This is the tyre of a small fan-held car that drives on painted plaster and glazed tile, indoors and dry. It fits a plastic rim 28 mm in diameter and 6.6 mm wide; at the rim's middle plane, our datum, a ridge stands 0.8 mm high, 2.6 mm wide at its root and 1.4 at its crest. The axle runs 17 mm from the wall. On a wall each tyre is pressed on with only about 1 N and must hold 0.58 N along it without slipping. On the floor the load rises to 1.9 N, and the car turns by skidding its wheels sideways. Drive torque reaches 0.032 N m before the tread slips. Students fit the tyres by hand, with no glue, and 2,000 are used a year.

Grip under a very light load decides the material: natural rubber, which should give the needed friction of 0.58 on a clean wall. That is still to be tested on each surface.

The bore is moulded at 27 mm for the 28 mm rim, a stretch of 3.7%. With a modulus of about 2 MPa, a mean strain near 3% and a section of some 19 mm², the hoop pull is 1.1 N. That presses the rim with 2π x 1.1 = 7 N in all, and at a friction of 0.8 it carries about 0.08 N m, two and a half times the drive torque. A groove in the bore takes the rim's ridge, so that skidding does not push the tyre off sideways.

Outside it is moulded at 33.1 x 7 mm, with a crown of 0.25 mm and rounded shoulders. The tread has 72 cross grooves, 0.45 mm deep at the middle. They stop at a plain band 0.3 mm wide round the middle, where the compression mould parts.

The program draws bore and tread as moulded, because the rim stretches both. A tread moulded at 34 mm would grow to about 34.9 mm on the rim and hold the axle 17.4 mm from the wall, not 17. At 33.1 mm the rubber is 3.05 mm thick over the bore, and thins to 3 mm when stretched. That gives 28 + 2 x 3 = 34 mm on the rim, and the axle runs at 17 mm.

CAD program (build123d, mm):

```python
"""Tyre."""

from math import radians, tan
from build123d import *

WHEEL_D, WHEEL_W = 34, 7
DRAFT = 0.6
SLOPE = tan(radians(DRAFT))
RIM_D = 28
RIM_W = 6.6
RIDGE_H = 0.8
RIDGE_W = 2
RIBS, GROOVE_W, GROOVE_DEPTH, CROWN, SHOULDER_R, SEAM_W = 72, 0.5, 0.45, 0.25, 0.9, 0.3
TYRE_STRETCH, TREAD_GROWTH = 1, 0.9  # the tyre's bore is moulded 3.6% under its rim, which stretches the tread to WHEEL_D


def rim_line():
    """Radius and height of the tyre's seat, from the inner face to the outer."""
    r, w = RIM_D / 2, RIM_W / 2
    half = [(r - w * SLOPE, w), (r, RIDGE_W / 2 + 0.3), (r + RIDGE_H, RIDGE_W / 2 - 0.3)]
    return [(x, -z) for x, z in half] + half[::-1]


r, w, seat = (WHEEL_D - TREAD_GROWTH) / 2, WHEEL_W / 2, [(x - TYRE_STRETCH / 2, z) for x, z in rim_line()]
with BuildPart() as tyre:
    with BuildSketch(Plane.XZ) as section:
        with BuildLine():
            Polyline((r - CROWN, -w), (seat[0][0], -w), *seat, (seat[0][0], w), (r - CROWN, w))
            ThreePointArc((r - CROWN, w), (r, 0), (r - CROWN, -w))
        make_face()
        fillet(section.vertices().group_by(Axis.X)[-1], SHOULDER_R)
    revolve(axis=Axis.Z)
    # the grooves stop at a seam round the middle of the tread
    with BuildSketch(Plane.XY.offset(SEAM_W / 2), Plane.XY.offset(-SEAM_W / 2 - w)):
        with PolarLocations(r, RIBS, start_angle=180 / RIBS):
            Rectangle(2 * GROOVE_DEPTH, GROOVE_W)
    extrude(amount=w, mode=Mode.SUBTRACT)

result = tyre.part
```
